Rain must be kept out of the joint between an aircraft's body and each removable tail panel. Both faces have the same symmetrical aerofoil outline, 200 mm long and about 18 mm deep at its thickest, and stand 1 mm apart when the panel is locked. Three things cross the gap on the chord line: a round connector of 8 mm at 42 mm from the leading edge, a 9.9 mm rod at 62 mm, and a 6 mm dowel at 86 mm. One hand-turned screw draws the panel home, so the seal must yield easily, and it has to survive many fittings. Each aircraft has two such joints, which makes 600 seals a year.

The gap is 1 mm, so I take closed-cell foam 1.5 mm thick. It is squeezed by a third, enough to take up uneven faces while one hand-turned screw can still close the joint.

The seal covers the whole aerofoil. At only 18 mm deep, a separate rim would leave little room round the rod, and a full face also seals round each crossing part. The holes are 8.5, 10.4 and 6.5 mm, so nothing drags on the foam when the panel slides on. The last 6 mm at the trailing edge are cut off, where the outline runs out to a sliver.

Above and below the rod's hole only 3.7 mm of foam remains. That is narrow for a steel-rule die, so the seal is laser-cut. It is bonded to the body's side and stays there when the panel comes off.

CAD program (OpenSCAD, mm):

```openscad
/*
Tail root seal.

y runs along the chord toward the tail, from the aircraft's own origin: the leading edge lies at y = 610, the trailing edge at y = 810.
z = 0 is the chord line, and the foam's thickness is centred on x = 0.
*/

$fn = 96;
eps = 0.01;

BOND = 0.1;
TAIL_FOIL_ROWS = [[55, 200], [398, 160]];  // x, chord
TAIL_FOIL_TRAIL = 810;
TAIL_FOIL_THICKNESS = 0.085;
TRAIL_HALF = 1.25;  // the aerofoil's trailing edge is 2.5 thick
SEAL_SQUEEZE = 1.5;  // free thickness of the root seals over their gap
TAIL_STUB_X = 55;
TAIL_ROOT_X = 56;
TAIL_ROD_D = 9.9;
TAIL_ROD_Y = 672;
DOWEL_D = 6;
TAIL_PLUG_AT = [652, 0];
PLUG_D = 8;
TAIL_LOCK_Y = 696;
TAIL_LOCK_TOP = 10;
LOCK_DROP = 10;
HOLE_ROOM = 0.4;  // the foam's holes are so much wider than the rib's seats
FOIL_STEPS = 120;

// each seat: [y, z], diameter
TAIL_SEATS = [
    [[TAIL_ROD_Y, 0], TAIL_ROD_D + BOND],
    [[TAIL_LOCK_Y, TAIL_LOCK_TOP - LOCK_DROP], DOWEL_D + BOND],
    [TAIL_PLUG_AT, PLUG_D + BOND]
];

t = SEAL_SQUEEZE * (TAIL_ROOT_X - TAIL_STUB_X);

function chord(x) = lookup(x, TAIL_FOIL_ROWS);

// Height of the skin above or below the chord, so far back from the leading edge (NACA four-digit).
function depth(c, back) =
    let (
        u = min(max(back / c, 0), 1),
        half = 5 * TAIL_FOIL_THICKNESS
            * (0.2969 * sqrt(u) - 0.126 * u - 0.3516 * pow(u, 2) + 0.2843 * pow(u, 3) - 0.1036 * pow(u, 4))
    )
    c * half + u * TRAIL_HALF;

// Stations that crowd toward the leading edge.
function spaced(a, b, count) = [for (k = [0 : count]) a + (b - a) * pow(k / count, 2)];

// A closed section in (y, z).
module whole_foil(c, trail) {
    backs = spaced(0, c, FOIL_STEPS);
    polygon(concat(
        [for (k = [FOIL_STEPS : -1 : 0]) [trail - c + backs[k], depth(c, backs[k])]],
        [for (k = [1 : FOIL_STEPS]) [trail - c + backs[k], -depth(c, backs[k])]]
    ));
}

// A plate across x, centred on x = 0, from a sketch in (y, z).
module upright(thickness) {
    rotate([90, 0, 90])
        linear_extrude(height = thickness, center = true)
            children();
}

upright(t)
    difference() {
        whole_foil(chord(TAIL_ROOT_X), TAIL_FOIL_TRAIL);
        translate([TAIL_FOIL_TRAIL - 6, -5])
            square([7, 10]);
        for (seat = TAIL_SEATS)
            translate(seat[0])
                circle(d = seat[1] + HOLE_ROOM);
    }
```
